The battery of our drone slides forward into a tunnel in the nose. To trim the balance, crews can run it with or without an 8 mm spacer ahead of it. That spacer is your part; 300 a year.

Heights are from the tunnel's floor, widths from its centreline.
- Tunnel: 61 mm wide, 45 mm high.
- Pack: 47 x 42 mm face, 550 g. It lies on two rubber strips, 8 mm wide and 1 mm high, 17.5 mm each side, and the spacer has to slide over them.
- In the tunnel's front wall is a pocket for trim weights, 48 mm wide and open from 6 mm up. The spacer must keep the weights in.
- A camera lead hangs along the left wall, above 30 mm. The spacer must pass it on its way in and out.

In a nose-first landing the pack may push with 10 g. Crews pull the spacer out by hand.

This is padding, so I cut it from 8 mm foam board. At 10 g the pack pushes with 54 N, and the spacer bridges the 48 mm weight pocket. The moment of 54 × 48 / 8 = 324 N mm makes about 0.8 MPa beside the hole, which is to be tested.

The lower part is 60 mm wide, which guides it in the tunnel with 0.5 mm at each side. From 22 mm up, the shoulders slope in, and above 28 mm it is 51 mm wide. That leaves the camera lead its room and still laps the weight pocket by 1.5 mm a side. I shape both shoulders alike, so the outline fits either way round. At 44.7 mm it fills the tunnel's height, and weights cannot climb over it.

Two notches in the foot, 10 mm wide and 2 mm high, ride over the rubber strips. The 8 mm hole near the top is too small to pull by: a fingertip is about 15 mm wide and cannot hook through it. So the hole holds a pull: 90 mm of thin ribbon, 6 mm wide, put through it, with 20 mm glued down the front face and the free tail laid back over the pack. Once the pack is out, 90 - 20 - 8 = 62 mm of tail is left to grip. The program draws the foam alone. The tail must face the pack, so with its ribbon the spacer has a right way round.

The foam is one outline with a hole, so the laser cuts it in one pass; the ribbon is glued on afterwards.

The part in CadQuery (millimetres):

```python
"""Battery packer. Pads the pack's front and shuts the ballast pocket; its hole takes a ribbon to draw it out, and its shoulders pass under the camera's lead. Drawn flat: y is the height above the tunnel's floor."""

import cadquery as cq

FIT = 0.1  # three of these are left free under the tunnel's roof
FLOOR = 8
TUNNEL_HALF = 30.5
BALLAST = (48, 15)
NOSE_WALL = 2
STEP_Z = 57
TRAY_T = 2
BATTERY, PAD, PAD_X = (47, 139, 42), (8, 134, 1), 17.5  # it lies on two rubber strips
TRIM_STEP = 8  # the pack goes one step forward without its packer, or two aft; each moves the balance 2 mm


def both(half):
    """A symmetric outline from its right half."""
    return [*half, *((-x, y) for x, y in reversed(half))]


foot, head, top = TUNNEL_HALF - 0.5, BALLAST[0] / 2 + 1.5, STEP_Z - NOSE_WALL - FLOOR - TRAY_T - 3 * FIT

# it slides in over the rubber strips
strips = (
    cq.Workplane("XY")
    .rarray(2 * PAD_X, 1, 2, 1)
    .rect(PAD[0] + 2, 2 * PAD[2] + 2)
    .extrude(TRIM_STEP)
    .edges("|Z")
    .fillet(1)
)

result = (
    cq.Workplane("XY")
    .polyline(both([(foot, 0), (foot, top / 2), (head, top / 2 + 6), (head, top)]))
    .close()
    .extrude(TRIM_STEP)
    .edges("|Z")
    .fillet(3)
    .cut(strips)
    .moveTo(0, BATTERY[2] - 6)
    .circle(4)  # for the pull ribbon, 6 x 90 mm, glued on after cutting
    .cutBlind(TRIM_STEP)
)
```
